At the centre of a tool magazine this disc joins eight arms, a bearing housing and a toothed ring, 40 times a year. In front it carries the arm feet, on a ring from 302 to 416 mm diameter, each with M6 screws at radii of 160 and 197.5 mm, 18° to either side of the arm, and two 6 mm dowels at radius 170 mm, 10° to either side; one arm may load its foot with 60 N m. Behind, it centres a housing with a 90 mm spigot 13 mm long and eight M6 screws at radius 56 mm, and a ring of 350 mm bore with eight M6 screws at radius 186 mm, whose belt needs an edge guide out to radius 205 mm; a 75 mm nut stands still at the centre while the disc turns round it, and a belt pulley's face begins at radius 208.6 mm, 0.5 mm behind the guide plane.

Everything on this part is about position, so it is a flat 6061-T6 disc, plasma-cut and then milled on both sides. It is 424 mm across, enough to back the feet fully, and 15 mm thick.

One arm's 60 N m is taken by screws about 100 mm apart, 600 N shared by two of them, so M6 threads cut straight into the aluminium are enough.

On the back a 2 mm high register, 0.08 mm under 350 mm, centres the toothed ring. The housing sits in a 90 mm recess 13.5 mm deep, so its spigot never bottoms. In front of that a 76 mm bore turns round the nut with 0.5 mm of air, a gap narrow enough to keep most dirt out.

The back of the rim doubles as the belt's edge guide, which saves a flange. Outside 411 mm diameter it slopes away at 30°, otherwise only 0.5 mm would separate it from the pulley; now there are about 2 mm. The dowel holes are blind and have lead-ins. Anodising protects the faces.

The part in FreeCAD (millimetres):

```python
"""Hub."""

import math

import FreeCAD as App
import Part
from FreeCAD import Vector

LEAD_IN = 0.5  # chamfer on seats and spigots
PITCH = {3: 0.5, 4: 0.7, 5: 0.8, 6: 1, 8: 1.25, 10: 1.5}
DRILL_POINT = 140
DOWEL_D = 6
DOWEL_HOLE = 11.5


def polar(radius, angle):
    return radius * math.cos(math.radians(angle)), radius * math.sin(math.radians(angle))


def ring_of(radius, count, start=0):
    return [polar(radius, start + 360 / count * k) for k in range(count)]


STATIONS = 8
STEP = 360 / STATIONS
FOOT_T = 30
FOOT_HOLES = [polar(r, a) for r in (160, 197.5) for a in (-18, 18)]
FOOT_DOWELS = [polar(170, a) for a in (-10, 10)]
HUB_D, HUB_T, HUB_BORE = 424, 15, 76
HUB_FLARE_D, HUB_FLARE_ANGLE = 411, 30  # outside the belt the rim's back slopes away from the pulley
HUB_FLARE_W, HUB_FLARE_SLOPE = (HUB_D - HUB_FLARE_D) / 2, math.tan(math.radians(HUB_FLARE_ANGLE))
REGISTER_D, REGISTER_H, REGISTER_PLAY = 350, 2, 0.08
HUB_Y = FOOT_T
RING_Y = HUB_Y + HUB_T
RING_SCREW_R = 186
RING_HOLES = ring_of(RING_SCREW_R, STATIONS)
FRONT_BEARING_Y = 34
HOUSING_Y = RING_Y + REGISTER_H
SPIGOT_D = 90
SPIGOT_L = HOUSING_Y - FRONT_BEARING_Y
SPIGOT_DEPTH = SPIGOT_L + 0.5
HOUSING_HOLES, HOUSING_THREAD = ring_of(56, 8), 11.5


def spun(points):
    """A solid of revolution about Z from (radius, z) corners."""
    corners = [Vector(r, 0, z) for r, z in points]
    profile = Part.Face(Part.makePolygon(corners + corners[:1]))
    return profile.revolve(Vector(0, 0, 0), Vector(0, 0, 1), 360)


def point_of(d):
    return d / 2 / math.tan(math.radians(DRILL_POINT / 2))


def drilled_for(size, depth):
    """Depth of the pilot hole under a blind thread."""
    return depth + 3 * PITCH[size]


def tapped_hole(size, depth):
    """A blind thread toward -Z, with its pilot hole."""
    pilot, deep = size - PITCH[size], drilled_for(size, depth)
    return spun([(0, 0), (size / 2, 0), (size / 2, -depth), (pilot / 2, -depth), (pilot / 2, -deep),
                 (0, -deep - point_of(pilot))])


def bore(d, depth, lead_in=0, point=False):
    """A plain hole toward -Z, with or without a lead-in and a drill's point."""
    mouth = [(d / 2 + lead_in, 0), (d / 2, -lead_in)] if lead_in else [(d / 2, 0)]
    return spun([(0, 0), *mouth, (d / 2, -depth), (0, -depth - point * point_of(d))])


def from_front(hole, points):
    """Copies of a hole at points on the front face."""
    return [hole.translated(Vector(x, y, 0)) for x, y in points]


def from_behind(hole, points, z):
    """Copies of a hole on the face at z from which holes run toward +Z."""
    turn = App.Rotation(Vector(1, 0, 0), 180)
    return [hole.transformed(App.Placement(Vector(x, y, z), turn).toMatrix()) for x, y in points]


def at_stations(points):
    """The same points at every station."""
    turns = [App.Rotation(Vector(0, 0, 1), STEP * k) for k in range(STATIONS)]
    return [tuple(turn.multVec(Vector(x, y, 0)))[:2] for turn in turns for x, y in points]


def make_hub():
    back, register = -HUB_T - REGISTER_H, (REGISTER_D - REGISTER_PLAY) / 2
    hub = spun([(0, 0), (HUB_D / 2, 0), (HUB_D / 2, HUB_FLARE_W * HUB_FLARE_SLOPE - HUB_T), (HUB_FLARE_D / 2, -HUB_T),
                (register, -HUB_T), (register, back + LEAD_IN), (register - LEAD_IN, back), (0, back)])
    hub = hub.cut(bore(HUB_BORE, -back))
    hub = hub.cut(from_behind(bore(SPIGOT_D, SPIGOT_DEPTH, LEAD_IN), [(0, 0)], back)[0])
    holes = from_front(bore(6, -back), at_stations(FOOT_HOLES) + RING_HOLES)
    holes += from_front(bore(DOWEL_D, DOWEL_HOLE + 1, LEAD_IN, point=True), at_stations(FOOT_DOWELS))
    holes += from_behind(tapped_hole(6, HOUSING_THREAD), HOUSING_HOLES, back)
    return hub.cut(holes).removeSplitter()


result = make_hub()
Part.show(result)
```
